The rear frame of our ride-on machine has two side rails of 40 wide by 60 high box tube, wall 4, lying on the deck plate. Their front ends are open. An upright web, 8 thick and 56 high from the deck, runs to each of them from the steering joint. It meets the rail's end at 39.5° to the rail, and first touches 5 mm in from the tube's inner side.

Design what joins web and tube. The operator's 1,200 N sits 1.28 m behind this place and the rear axle 0.24 m behind it, so each side carries about 0.5 kN m of bending from him. Grout and wash water must stay out of the tube. 300 a year.

A flat plate across the tube's end both shuts it and gives the slanting web something square to be welded to. Over the web's 56 height, 0.5 kN m becomes about 9 kN at top and bottom. The web lands close beside the tube's inner wall, so most of that goes nearly straight into the wall and the plate spreads the rest to the other sides.

I make it 8 thick, the same as the web, in S355. The outline is 38 by 59. That leaves a 1 mm step at the sides and top for the weld, while the lower edge stands on the deck. No weld reaches the joint with the tube down there, so I have the plate's foot welded to the deck as well. That bead, run into both corners, keeps the water out. The upper corners are rounded by 7, since the tube's own are 8; rounded by 4 they would stand 0.2 proud, and the step would be lost there. The lower two are square, so that the foot's bead has an edge to follow over the whole width. It is a laser blank with no holes, so this end of the tube stays shut. The tube's back end is open too, and so are its unused 11 mm bolt holes. They need plugs, or water still gets in.

The step alone would leave the weld to the tube too thin. A fillet in 1 mm is only 0.7 thick. If the inner wall and half the top carry the 0.5 kN m about the deck, that is 500,000 / (59² / 3 + 19 x 59) = 219 N/mm, or about 310 MPa, where some 200 is allowed. So the plate's edge towards the tube has a 2 mm bevel at the sides and top, ground on after the laser. The plate still covers 1 mm of the tube's wall behind the weld. Filled flush, the weld is about 2.7 thick, and 219 / 2.7 gives 81 MPa.

CAD program (CadQuery, mm):

```python
"""Rail cap. Shuts a rail's front end, and takes the frame's bending moment from the spine web into its walls."""

import cadquery as cq

RAIL_W = 40
RAIL_H = 60
WEB_T = 8
CORNER = 7  # the tube's own is 8, and the plate lies 1 inside it
BEVEL = 2  # makes room for the weld to the tube

half, top = RAIL_W / 2 - 1, RAIL_H - 1

cap = (
    cq.Workplane("XZ")
    .moveTo(0, top / 2)
    .rect(2 * half, top)
    .extrude(WEB_T)
    .edges("|Y")
    .edges(">Z")
    .fillet(CORNER)
)
# The edge towards the tube, but for the foot, which is welded to the deck
cap = cap.faces(">Y").edges("not <Z").chamfer(BEVEL)

result = cap
```
